- Lets a toy's wheel roll forward and blocks it backward, in any position of the toy.
- Datum: the pivot pin's centre, midway between two lugs 8.4 mm apart; x forward, y up, z along the pin.
- Pin: fixed, 2 mm.
- Wheel: axle at (8.4, -0.6), 12 mm across. Its ratchet lies from z = -4 to -2.1: 16 teeth between 3.6 and 4.5 mm radius, with overhanging faces: a tip lies 3 degrees round the axle beyond its root, so a face leans about 13 degrees from the radius. Backward, the upper teeth move toward the pin.
- A flat plate lies above, at y = 4.4. The wheel stands up through an opening in it, which starts at x = 3.9.
- Holding load: 17 N from a tooth. Rolling, it must give way easily, several times a second.
- Water, soap, no oil.
- 600,000 a year, and hand assembly, so few loose pieces.

A separate spring is one more tiny piece to fit by hand, so the spring is moulded on. Acetal suits this: it flexes many times, slides well when wet and does not swell much.

The finger reaches forward to an upper tooth, so the load pushes it toward the pin and does not bend it like a hook. Its underside follows the back of a tooth. It is 1.3 mm deep at its bend and 1.2 mm wide; 17 N is 11 MPa there in plain compression, and the bending on top is to be tested.

The spring is a leaf 0.85 mm thick. Curling it round the pivot gives about 11 mm of length in little room. Its free tip stands 0.25 mm higher than the plate, so it always presses the finger down. A sleeve 8 mm long on a 2.15 mm bore fills the space between the lugs and keeps the finger in line with the ratchet.

The part in OpenSCAD (millimetres):

```openscad
// Pawl.

$fn = 96;
eps = 0.01;

DRAFT = 0.7;  // degrees, on the sleeve's outside; its bore is parallel
SLIDER_Z = 11;
WHEEL_D = 12;
WHEEL_W = 8;
AXLE_D = 2;
RATCHET_R = [3.6, 4.5];
// its pivot, from the axle; the angle of the tooth that it holds
PAWL_AT = [-8.4, 0.6];
PAWL_BITES = 117;
PAWL_D = 3.9;
PAWL_W = 1.2;
// the pawl's moulded spring curls round it and presses on the plate above
LEAF_R = 3.4;
LEAF_T = 0.85;
LEAF_ROOT = 235;
LEAF_END = 120;  // where the curl runs out into the flatter arc to the tip
LEAF_REACH = 2.4;
LEAF_PRESS = 0.25;

function polar(r, angle) = r * [cos(angle), sin(angle)];

function arc(r, from, to, centre = [0, 0], n = 48) =
    [for (i = [0:n]) centre + polar(r, from + (to - from) * i / n)];

function reverse(v) = [for (i = [len(v) - 1:-1:0]) v[i]];

function unit(v) = v / norm(v);

function xy(c) = [c[0], c[1]];

// The arc of radius r that rounds corner p between its neighbours a and b.
function fillet(a, p, b, r) =
    let (
        u = unit(a - p),
        v = unit(b - p),
        half = acos(u * v) / 2,
        centre = p + unit(u + v) * r / sin(half),
        start = p + u * r / tan(half) - centre,
        from = atan2(start[1], start[0]),
        turn = sign(cross(p - a, b - p)) * (180 - 2 * half)
    )
    arc(r, from, from + turn, centre, 24);

// A face through corners [x, y] or [x, y, radius].
module rounded(corners) {
    n = len(corners);
    polygon([
        for (i = [0:n - 1])
            let (c = corners[i])
            each len(c) == 3
                ? fillet(xy(corners[(i + n - 1) % n]), xy(c), xy(corners[(i + 1) % n]), c[2])
                : [c]
    ]);
}

// A round peg, d across at z0 and narrowing toward z1.
module peg(d, z0, z1) {
    length = z1 - z0;
    translate([0, 0, z0])
        cylinder(h = length, r1 = d / 2, r2 = d / 2 - length * tan(DRAFT));
}

side = WHEEL_W / 2;
tip = [LEAF_REACH, SLIDER_Z - WHEEL_D / 2 - PAWL_AT[1] + LEAF_PRESS - LEAF_T / 2];
bite = polar(RATCHET_R[0] + 0.1, PAWL_BITES) - PAWL_AT;
x = bite[0];
y = bite[1];

module finger() {
    // the finger's underside follows a tooth's back, so that the thrust runs inside it to the pivot
    rounded([
        [0.6, -1],
        [x - 1.9, y - 0.3, 1.5],
        [x, y],
        [x - 0.75, y + 0.9, 0.3],
        [x - 2.3, y + 1, 1],
        [-0.4, 0.8]
    ]);
}

module spring() {
    // the spring, drawn as moulded: fitted, the plate bends its tip down
    chord = tip - polar(LEAF_R, LEAF_END);
    bend = LEAF_END - 90 - atan2(chord[1], chord[0]);  // half the angle of the tangent arc
    r = norm(chord) / (2 * sin(bend));
    centre = polar(LEAF_R - r, LEAF_END);

    function edge(out) = concat(
        arc(LEAF_R + out, LEAF_ROOT, LEAF_END),
        arc(r + out, LEAF_END, LEAF_END - 2 * bend, centre)
    );

    polygon(concat(edge(LEAF_T / 2), reverse(edge(-LEAF_T / 2))));
    translate(tip)
        circle(d = LEAF_T);

    // its root
    rotate(LEAF_ROOT)
        hull()
            for (u = [LEAF_R - 1.6, LEAF_R])
                translate([u, 0])
                    circle(d = 1.4);
}

module pawl() {
    difference() {
        union() {
            translate([0, 0, -side])
                linear_extrude(PAWL_W) {
                    finger();
                    spring();
                }
            peg(PAWL_D, -side, side);
        }
        translate([0, 0, -side - eps])
            cylinder(h = WHEEL_W + 2 * eps, d = AXLE_D + 0.15);
    }
}

pawl();
```
